Please design the foot for the legs of all our tripods. There are twelve in a kit, so 120,000 a year. The leg ends in a flat steel blade on edge, 16 mm high and 6 mm thick, with 30 mm of it free for the foot. The blade is two 3 mm strips face to face, and at this end only the foot holds them together. Boom stands hold their legs at 42° to the floor, the hi-hat at 53° and the snare stand at 29°, and one foot must serve all three. It carries up to 100 N, must not slide on wood or mark it, and must stay on when the stand is lifted and folded. There are no screws or glue at the leg.

Grip, quiet and a push-on fit all point to rubber, compression moulded round a steel blade that forms the slot.

The slot is 30 mm deep and 3% smaller than the leg's end, 15.5 × 5.8 mm, so the rubber's own squeeze holds it. Around the blade the foot is 18 mm wide, and at the sole it widens to 26 mm.

The sole lies at 41° to the leg, between a toe and a heel that are both rounded to 9 mm. At 42° it stands practically flat on 29 mm of length. At 53° the leg rolls onto the toe, and at 29° onto the heel, so it always meets the floor with a thick round and never with an edge. About 20 mm of rubber lies between the blade's lower corner and the sole.

The part in OpenSCAD (millimetres):

```openscad
// Stand foot.

$fn = 96;

GRIP = 0.97;  // rubber feet and tips have openings of this share of the size of what they are pushed on
STRIP_W = 16;
STRIP_T = 3;
FOOT_GRIP = 30;
SOLE = [[62, 4], [40, -15]];  // centres of the foot's toe and heel
SOLE_R = 9;

eps = 0.01;

// Outline from above: x, y, corner radius
TOP = [
    [0, -9, 0], [22, -9, 20], [44, -13, 20], [72, -13, 9],
    [72, 13, 9], [44, 13, 20], [22, 9, 20], [0, 9, 0]
];

// Points of the arc of radius r that rounds corner p between its neighbours a and b
function corner(a, p, b, r) =
    let (
        d1 = (p - a) / norm(p - a),
        d2 = (b - p) / norm(b - p),
        turn = atan2(cross(d1, d2), d1 * d2),
        side = sign(turn),
        centre = p - d1 * r * tan(abs(turn) / 2) + side * r * [-d1.y, d1.x],
        start = atan2(d1.y, d1.x) - side * 90,
        steps = ceil(abs(turn) / 360 * $fn)
    )
    r == 0 ? [p] : [
        for (i = [0:steps])
            let (angle = start + turn * i / steps)
            centre + r * [cos(angle), sin(angle)]
    ];

module rounded_polygon(points) {
    n = len(points);
    xy = [for (p = points) [p.x, p.y]];
    polygon([
        for (i = [0:n - 1])
            each corner(xy[(i + n - 1) % n], xy[i], xy[(i + 1) % n], points[i][2])
    ]);
}

module side() {
    rotate([90, 0, 0])
        linear_extrude(30, center = true)
            hull() {
                for (y = [-7.5, 7.5])
                    translate([4.5, y]) circle(4.5);
                for (centre = SOLE)
                    translate(centre) circle(SOLE_R);
            }
}

module top() {
    linear_extrude(60, center = true)
        rounded_polygon(TOP);
}

module grip() {
    translate([(FOOT_GRIP - eps) / 2, 0, 0])
        cube([FOOT_GRIP + eps, GRIP * 2 * STRIP_T, GRIP * STRIP_W], center = true);
}

difference() {
    intersection() {
        side();
        top();
    }
    grip();
}
```
